Design the top plate of a 12 m box girder that spans a test tank and carries one of a carriage's two rails. The girder's webs stand 130 mm apart, inside to inside, and end 6 mm below the 500 mm running level.

From the girder's centreline, the rail's axis lies 25 mm toward the carriage's middle. The rail is 45 mm wide and as long as the girder. Its M12 screws follow at 105 mm pitch, symmetrical about mid-span, and enter the plate by 19 mm. A rail block has a 97 mm steel body and presses with up to 14 kN. The whole girder bends under about 105 kN m. One is needed a year, and the rail must lie straight after welding.

The plate is both the girder's compression flange and the rail's seat, so it fills the 130 mm between the webs over the full 12,000 mm. It is laser-cut from S355 and finishes 24.5 mm thick, after 0.5 mm has been ground off the welded girder.

That thickness takes all 19 mm of screw. It also bridges the webs. With a 14 kN block 25 mm off centre, the simple bending moment is 14,000 × 40 × 90 / 130 = 388 N m. Spread over the block's 97 mm alone, less a 12 mm hole, this gives about 46 MPa.

Because the face stands 6 mm above the webs, the grinder touches neither them nor the seams beside it. The 114 rail holes are drilled and tapped after grinding, so weld shrinkage cannot shift their pitch. The upper edges get a 0.5 mm chamfer, which holds paint better than a sharp corner.

The part in build123d (millimetres):

```python
"""Main front flange."""

from types import SimpleNamespace as Sizes
from build123d import *

ON = (Align.CENTER, Align.CENTER, Align.MIN)
BOTH = (-1, 1)
CLEAR = {3: 3.2, 4: 4.5, 5: 5.5, 6: 6.6, 8: 9, 10: 11, 12: 13.5, 16: 17.5, 18: 18.5, 20: 22, 24: 26}
EDGE_BREAK = 0.5  # ground round the large plates of girders, legs and decks; all other cut edges are deburred by hand, 0.2 to 0.5
GROUND = 0.5
RAIL_45 = Sizes(width=45, height=38, screw=12, bore=CLEAR[12], pitch=105, sink=17, top=70, gap=9.5, block=(139, 97, 86), holes=(60, 60), thread=10, deep=17, grams_mm=10.4, grams=2730)
CROSS_RACK = Sizes(module=3, width=30, back=26, hole=9, screw=8, slot=0, length=11800)
RACK_SCREW_PITCH = 125
SPAN = 12000
MAIN = Sizes(name="Main", y=0, top=2170, depth=500, width=150, spacing=1250, web=10, flange=25, diaphragm=8, rail=RAIL_45, rails=(-600, 635), pad=30 - GROUND, head=25 - GROUND, bolt=24, bolt_length=50, bolt_row=42, dowel=20,
             foot=1650, blocks=(-715, -500, 500, 715), leg_web=1560, ribs=290, knee=780, belt=1190, hole=(270, 1410, 150), tow=-390, trays=BOTH, sign=(1120, 280, 2), sign_at=(5150, 255), marks=(-4750, 4030))
RACK_INSET = 12  # from a girder's inner face to the pitch line


def row(pitch, count):
    return [(k - (count - 1) / 2) * pitch for k in range(count)]


def screw_row(length, pitch):
    return row(pitch, 2 * int(length / pitch / 2))


def holes(d, points):
    """Holes right through, along z, in the part being built."""
    with Locations(*points):
        Hole(d / 2)


def break_edges(plate, sides=(0, -1)):
    """Chamfers the outline of the plate being built, on its underside (0) and its top (-1)."""
    faces = plate.faces().sort_by(Axis.Z)
    chamfer([edge for side in sides for edge in faces[side].outer_wire().edges()], EDGE_BREAK)


def rack_holes(k):
    return [(x, k.hole - k.back) for x in screw_row(k.length, RACK_SCREW_PITCH)]


def inside(b):
    """Width and height of a girder's hollow."""
    return b.width - 2 * b.web, b.depth - 2 * b.flange + GROUND


def cross_pitch_line(b):
    return (b.spacing - b.width) / 2 + RACK_INSET


b = MAIN
side = -1

middle = side * b.spacing / 2
with BuildPart() as flange:
    Box(SPAN, inside(b)[0], b.flange - GROUND, align=ON)
    break_edges(flange, sides=[-1])
    holes(b.rail.screw, [(x, b.rails[side > 0] - middle) for x in screw_row(SPAN, b.rail.pitch)])
    if side > 0:
        holes(CROSS_RACK.screw, [(x, cross_pitch_line(b) - y - middle) for x, y in rack_holes(CROSS_RACK)])

result = flange.part
```
